Behind its wheels, a cleaning robot wipes the floor with a washable cloth under a flat carrier plate, which is cut to suit the cloth and lies 4 mm above the floor. From the robot's centre, x forward, water drips through the plate at x −37, at 12 and 58 mm to each side; the brush guard ends at x −28 and spans 92 mm to the left and 82 mm to the right, the tyres reach back to x −34 from 105 to 125 mm out, and the cloth must stay within a 160 mm radius. Hook tape on the plate grips the cloth, which peels off for washing. The wheels are on sprung arms, which the robot's weight holds on their stops; a push of 2 to 4 N from the cloth lifts the body off these stops. It should press on the floor with a few newtons, no more, and 60,000 go out with new robots each year.

Felt soaks up the drips, spreads them and can be cut without a hem, so I die-cut the cloth from 5 mm sheet. The room under the plate is 4 mm while the wheel arms are on their stops. The extra 1 mm lifts the tail a little, until the arms leave the stops; their springs go on carrying their share, and the cloth bears only the 2 to 4 N that is left, without any spring of its own. Over its 231 cm² that is less than 0.2 kPa, which hardly squeezes felt. To squeeze it by the whole 1 mm would take 46 N even if the felt gave way at 2 kPa, so the cloth relies on the sprung arms to keep its load low.

The outline is the rear part of a 292 mm circle, so it follows the round body and wipes a path about 279 mm wide.

The front edge is stepped. In the middle it comes forward to x −32, because the water drips at x −37 and must land on cloth; 4 mm remain to the brush guard. Toward the sides it slopes back to x −43, which leaves 9 mm to the tyres, so they don't drag the edge in. The cloth is the same on both sides, and either face can go down.

The model, in CadQuery:

```python
"""Mop cloth."""

import cadquery as cq

MOP_RADIUS = 146
MOP_CLOTH = 5


def mop_outline(thick):
    return (
        cq.Workplane("XY")
        .polyline([(-200, -200), (-43, -200), (-43, -98), (-32, -87), (-32, 87), (-43, 98), (-43, 200), (-200, 200)])
        .close()
        .extrude(thick)
        .intersect(cq.Workplane("XY").circle(MOP_RADIUS).extrude(thick))
    )


result = mop_outline(MOP_CLOTH)
```
